- Job: press one long edge of a circuit board up against a fixed lip, while parts are placed on it.
- Datum: x = 0 at the clamp's middle, y = 0 at the conveyor side's face, z = 0 at the belt's top.
- Lip: underside at z 5.2. Boards are 0.5 to 4 mm thick.
- Nothing may touch the board beyond y 5.25.
- The belt runs at y 0.8 to 3.8, and the rail under it reaches y 4. The belt's wheels start at x ±224 and reach y 5.2.
- Guides: four fixed pins of 4 mm, at x ±150 and z −33 and −55, with free width from y 4 to 5.5.
- A flat table pushes from below. Its top rises from z −100 to −70, where the pressing edge must stand at z 5.
- At rest the edge lies below the belt's top, and the part drops back by its weight.
- Load: 50 N.
- 400 a year.

Between the belt's rail and the parts there is only 1.25 mm, from y 4 to 5.25. That calls for a flat blade of 1 mm, laser-cut from stainless sheet, which needs no coating in so narrow a gap.

The edge rests at z −4 and must reach 5, so the stroke is 9 mm. Each pin gets an upright slot of 13.05 × 4.3 mm: 9 mm of travel plus the pin. The slots' ends also stop the blade at both ends.

Between the bare pins' heads and the rail's plane, the blade could touch the board too far in: 0.5 mm of play would let it shift to y 5.5 and lean, which would take its edge to about y 6.1, 0.9 mm past the limit. So each pin gets two shims of 4 × 8 × 0.2 mm, between its head and the blade. That leaves 0.1 mm of play: the blade shifts to y 5.1 at most, its lean adds 0.12 mm, and the edge stays within y 5.22.

Two legs, 30 mm wide, hold the slots and end at z −79. The table meets them 9 mm before its top.

The bar between them is 24 mm deep. With 50 N spread along it, it bows less than 0.06 mm over the 300 mm between the legs. It is 420 mm long, which leaves 14 mm to the belt's wheels at each end.

The part in CadQuery (millimetres):

```python
"""Clamp blade."""

import cadquery as cq

TRANSPORT_Z = 930
BELT_RAIL = (430, 4, 15)
BLADE_T, BLADE_TOP, BLADE_LIFT, BLADE_PIN_X, BLADE_PIN = 1, -4, 9, 150, (4, 5.5, 3, 7)
BLADE_PIN_ZS = (-33, -55)
LIFT_STROKE = 30
SUPPORT_PIN_H = 75
LIFT_Z = TRANSPORT_Z + BLADE_TOP + BLADE_LIFT - SUPPORT_PIN_H - LIFT_STROKE  # the table's top at rest, above the floor; pins of 75 mm that stand on it to support the board rise to the blade's level


def both_ways(*half):
    """The corners of a shape that is symmetric about u = 0, from those of its right half."""
    return [*half, *[(-u, v) for u, v in reversed(half)]]


def make_clamp_blade():
    """The lift table pushes its legs, and it presses the board's edge against the lip.

    Drawn at rest. Here y = 0 is the blade's own face toward the belt, which stands 4 mm or a little more from the conveyor side's face.
    Two shims of 4 x 8 x 0.2 mm under each pin's head leave it 0.1 mm of play.
    """
    foot = LIFT_Z + LIFT_STROKE - BLADE_LIFT - TRANSPORT_Z
    half, width = BELT_RAIL[0] / 2 - 5, BLADE_PIN[0] + 0.3
    blade = (
        cq.Workplane("XZ")
        .polyline(both_ways(
            (BLADE_PIN_X - 15, -28),
            (BLADE_PIN_X - 15, foot),
            (BLADE_PIN_X + 15, foot),
            (BLADE_PIN_X + 15, -28),
            (half, -28),
            (half, BLADE_TOP),
        ))
        .close()
        .extrude(-BLADE_T)
        .edges("|Y exc >Z").fillet(3)
        .edges("|Y and >Z").fillet(2)
    )
    slots = (
        cq.Workplane("XZ")
        .pushPoints([(x, z - BLADE_LIFT / 2) for x in (-BLADE_PIN_X, BLADE_PIN_X) for z in BLADE_PIN_ZS])
        .slot2D(BLADE_LIFT + BLADE_PIN[0] + 0.05, width, 90)
        .extrude(-BLADE_T)
    )
    return blade.cut(slots)


result = make_clamp_blade()
```
